This is the moving middle of a robot's wrist. It houses the pitch drive and carries the hand. The pitch axis is z; x points to the hand.

Two fork cheeks stand at z = 0 and 63 mm, and their bridge is 30 mm behind the axis. The drive cartridge, Ø52, starts at z = 4 and takes six M3 screws through its front on Ø44, at 0°, 60° and so on from x; their threads begin at z = 23.5. In front of it sits a lip seal, Ø36 × 2.5. A 3 mm stop pin stands at radius 20.5, 90° from x, and takes 1 kN. A lid of Ø52.96 × 2.9 mm closes the far end.

The hand's drive has a flat end plate at x = 33, centred on z = 31.5, with two 4.5 mm holes 12 mm to either side of x and a cable hole at z = 45.5 for a 6.5 mm sleeve.

The drive peaks at 17 N m. Lint must stay out. 300 a year.

I make it as a tube with a flat pad, milled from a 6061-T6 block, bored, and anodised dark. The outside is Ø56, which passes the fork's bridge with 2 mm to spare. The bore is 52.04 mm, so the wall is 2 mm. The tube is 62 mm long: a gap of only 0.5 mm to each cheek leaves lint little way in.

At the driven end a 3.5 mm lip takes six countersunk M3 screws, the seal and the pressed-in stop pin. The far end is opened to 53 mm for the lid, 3.5 mm deep.

The pad is 34 mm wide and 40 mm long, blended into the tube. At the two M4 threads the metal is 9.9 mm deep, enough for holes of 8.4 mm that don't break into the bore. At peak torque the loaded screw, 29 mm from the pad's far edge, sees about 17,000 / 29 = 590 N. A 6.5 mm hole takes the cable, and the drum breathes through it, under the hand's end plate. The tube has no vent of its own: even a 2.2 mm one would let lint past the seal to the drive.

The part in CadQuery (millimetres):

```python
"""Wrist drum."""

import math
import cadquery as cq

FLANGE = 97
PITCH = {4: 0.7}
TAP_DRILL = {4: 3.3}
CLEARANCE = {3: 3.4}
SUNK_HEAD = 2.24  # ISO 10642, times the thread
SLIP = 0.04
LEAD_IN = 0.4

D = 50  # of the strain wave gear's circular spline
BOLTS = 44
OUTPUT_D = 30
STOP_R = 20.5  # where the stop pin stands in the housing's lip
STOP_D = 3  # hardened, ISO 8734

GAP, LIP_END = 0.5, 4  # between links that turn; inner face of the lip that a cartridge is screwed to
SEAL = (3, 2.5)
SKIRT_WALL = 1
STOP_PRESS = 0.02

DRUM_D = 56
SPAN = 31.5  # from the middle to a cheek's inner face
DRUM_END_SEAT = 3.5
WRIST_PAD_W, WRIST_PAD_L = 34, 40
CABLE_Y = 14
CABLE_HOLE = 6.5
BARREL_END = 61
PLUG_FLOOR = 3
PLUG_SCREWS = 24
PLUG_END = BARREL_END + PLUG_FLOOR

housing_d = D + 2 * SKIRT_WALL
seal_d = OUTPUT_D + 2 * SEAL[0]
stop_seat = round(STOP_D - STOP_PRESS, 2)


def tapped(d, screw_in, x):
    """A blind thread for a screw that goes so far in, with the tap drill's run-on and point."""
    thread, core = round(screw_in + 2 * PITCH[d], 1), TAP_DRILL[d] / 2
    floor = round(thread + 2 * PITCH[d], 1)
    tip = floor + core * math.tan(math.radians(20))
    return (
        cq.Workplane("XY")
        .polyline([(x, 0), (x, d / 2), (x - thread, d / 2), (x - thread, core), (x - floor, core), (x - tip, 0)])
        .close()
        .revolve(360, (0, 0, 0), (1, 0, 0))
    )


x = FLANGE - PLUG_END
end = 2 * SPAN - GAP

# A tube for a cartridge, with a pad toward +x
pad = (
    cq.Workplane("XY", origin=(0, 0, SPAN - WRIST_PAD_L / 2))
    .circle(DRUM_D / 2)
    .extrude(WRIST_PAD_L)
    .union(
        cq.Workplane("XY", origin=(0, 0, SPAN))
        .box(x, WRIST_PAD_W, WRIST_PAD_L, centered=(False, True, True))
    )
    .edges("|Z")
    .edges("<X")
    .fillet(6.6)
)
housing = cq.Workplane("XY", origin=(0, 0, GAP)).circle(DRUM_D / 2).extrude(end - GAP).union(pad)

# The bore that takes a cartridge, and the lip that it is screwed to, which holds the seal
seat_r = (housing_d + 1) / 2
bore_r = (housing_d + SLIP) / 2
bore = (
    cq.Workplane("XZ")
    .polyline([
        (0, GAP),
        (seal_d / 2 + LEAD_IN, GAP),
        (seal_d / 2, GAP + LEAD_IN),
        (seal_d / 2, LIP_END),
        (bore_r, LIP_END),
        (bore_r, end - DRUM_END_SEAT),
        (seat_r, end - DRUM_END_SEAT),
        (seat_r, end - LEAD_IN),
        (seat_r + LEAD_IN, end),
        (0, end),
    ])
    .close()
    .revolve(360, (0, 0, 0), (0, 1, 0))
)
housing = housing.cut(bore)

under = cq.Workplane(cq.Plane((0, 0, GAP), (1, 0, 0), (0, 0, -1)))
housing = (
    housing.copyWorkplane(under)
    .polarArray(BOLTS / 2, 0, 360, 6)
    .cskHole(CLEARANCE[3], SUNK_HEAD * 3, 90, depth=LIP_END - GAP)
)
housing = housing.cut(
    cq.Workplane("XY", origin=(0, STOP_R, GAP)).circle(stop_seat / 2).extrude(LIP_END - GAP)
)

# The pad's face
for y in (-PLUG_SCREWS / 2, PLUG_SCREWS / 2):
    housing = housing.cut(tapped(4, 5, x).translate((0, y, SPAN)))
housing = housing.cut(
    cq.Workplane("YZ", origin=(x, 0, SPAN + CABLE_Y)).circle(CABLE_HOLE / 2).extrude(-10)
)

result = housing
```
